- Stops a removable outer wing panel from twisting on its spar. There are two per panel, 350 mm apart, and 24 are needed a year.
- Datum: the panel's end face. Positive is toward the centre wing.
- In the panel, a bronze bush with a 19.05 mm bore ends in a flange face at −21 mm. The part stays here permanently.
- In the centre wing, a bush of the same bore runs from 1.5 to 22 mm.
- The spar has already guided the panel for more than 300 mm when the part arrives at its bush. The crew can't see the bush.
- Load: about 1 kN across the part at 3.8 g.
- It is fitted and removed in the field, with grit and rain about.

The load is small: 1 kN on a 19 mm pin is 3.5 MPa in shear. Wear, dents and easy entry matter more, so I turn the pin from 42CrMo4 and zinc-plate it.

A 28 mm head, 4 mm thick, sits against the flange in the panel, so the pin can't pull through toward the centre wing. The plain 19 mm shank runs from there to 21 mm beyond the panel's end. It therefore fills nearly the whole opposite bush, with 0.05 mm of play.

The last 5 mm tapers to 15 mm diameter. That lets the pin find a bush nobody can see, even if the panel is 2 mm off. The pin is glued into its own bush with the panel offered up to the wing. That alone doesn't align the pair: 0.05 mm of play lets each pin shift only 0.025 mm either way. So the panel's two bushes must be glued in at the same time, on their pins, in holes opened from 25.1 to 26 mm. Round a 25 mm bush that leaves 0.5 mm each way, and the pair sets its own alignment.

The part in build123d (millimetres):

```python
"""Wing pin. A round piece about z from its (radius, z) corners."""

from build123d import *

PLY_MAIN = 18
PITCH = {3: 0.5, 4: 0.7, 5: 0.8, 6: 1, 8: 1.25, 10: 1.5, 11.11: 1.27, 12: 1.75, 14: 1.5, 24: 1.5}
PIN_D = 19
PIN_LENGTH = 26


def peg(start, along, d, length):
    return Solid.make_cylinder(d / 2, length, Plane(start, z_dir=along))


def drill(bores):
    """A blind tapped hole has its core drilled three pitches further."""
    for bore in bores:
        add(peg(bore.at, bore.along, bore.d, bore.depth), mode=Mode.SUBTRACT)
        if bore.how == "tap":
            add(peg(bore.at, bore.along, round(bore.d - PITCH[bore.d], 1), bore.depth + 3 * PITCH[bore.d]), mode=Mode.SUBTRACT)


PIN_HEAD = -PLY_MAIN - 3
WING_PIN = [(0, PIN_HEAD - 4), (14, PIN_HEAD - 4), (14, PIN_HEAD), (PIN_D / 2, PIN_HEAD), (PIN_D / 2, PIN_LENGTH - 5), (PIN_D / 2 - 2, PIN_LENGTH), (0, PIN_LENGTH)]
profile = WING_PIN
bores = ()

with BuildPart() as piece:
    with BuildSketch(Plane.XZ):
        Polygon(*profile, align=None)
    revolve(axis=Axis.Z)
    drill(bores)

result = piece.part
```
